To change the shims that set a crusher's discharge gap, a fitter must push the toggle's seat forward with a hand spanner, against about 15 kN by estimate; springs press the seat back, and crushing loads go through the shims. Measured rearward from the seat's back in its usual place, a wall with an M36 thread runs from 30 to 88 mm, an 18 mm lock nut sits behind it inside a hollow beam, and the beam's rear face, with a window 154 mm wide and 136 mm high, is at 330 mm; the seat has a socket 28 mm across and 15 mm deep, and travels 30 mm back and 23 mm forward. It stands in rain and rock dust, and one is needed for each of 40 machines a year.

Pushing 15 kN with an M36 thread takes about 0.2 × 0.036 × 15,000 = 108 N m, which is 240 N on a 450 mm spanner. Bright C45 bar is strong enough; it is turned and threaded, and the spanner's square is milled.

The front end is a plain point, 26.5 mm across and 18 mm long. It enters the socket with 1.5 mm of play and bears on its floor before the thicker part can touch the rim. It only pushes, so the springs must bring the seat back.

The screw is 485 mm long and stands 485 - 15 - 330 = 140 mm out of the beam. With the seat fully forward 117 mm is left, so the 27 mm square, 36 mm long, is always in reach.

The thread ends 190 mm from the tip. With the seat fully forward the lock nut reaches 144 mm, so it never runs out of thread. From there to the square it stays plain bar.

The part in CadQuery (millimetres):

```python
"""Jack screw. Dog point on z = 0, then M36, and a spanner square at the far end."""

import cadquery as cq

JACK_D = 36
JACK_LENGTH = 485
JACK_SQUARE = 27
JACK_CHAMFER = 5
JACK_POINT, JACK_PLAY, JACK_SOCKET = 28, 1.5, 15  # the springs keep the seat's socket on the screw's dog point


def turned(outline):
    """An outline of (radius, z), revolved about z."""
    return cq.Workplane("XZ").polyline(outline).close().revolve(360, (0, 0, 0), (0, 1, 0))


def jack_point():
    """Outline of the dog point and the thread's lead."""
    point, neck = (JACK_POINT - JACK_PLAY) / 2, JACK_SOCKET + 3
    return [(point - 1.5, 0), (point, 1.5), (point, neck), (JACK_D / 2, neck + 5)]


r = JACK_D / 2
screw = turned([(0, 0), *jack_point(), (r, JACK_LENGTH - JACK_CHAMFER), (r - JACK_CHAMFER, JACK_LENGTH), (0, JACK_LENGTH)])
square_cut = (
    cq.Workplane("XY")
    .workplane(offset=JACK_LENGTH)
    .circle(JACK_D)
    .rect(JACK_SQUARE, JACK_SQUARE)
    .extrude(-JACK_D)
)

result = screw.cut(square_cut)
```
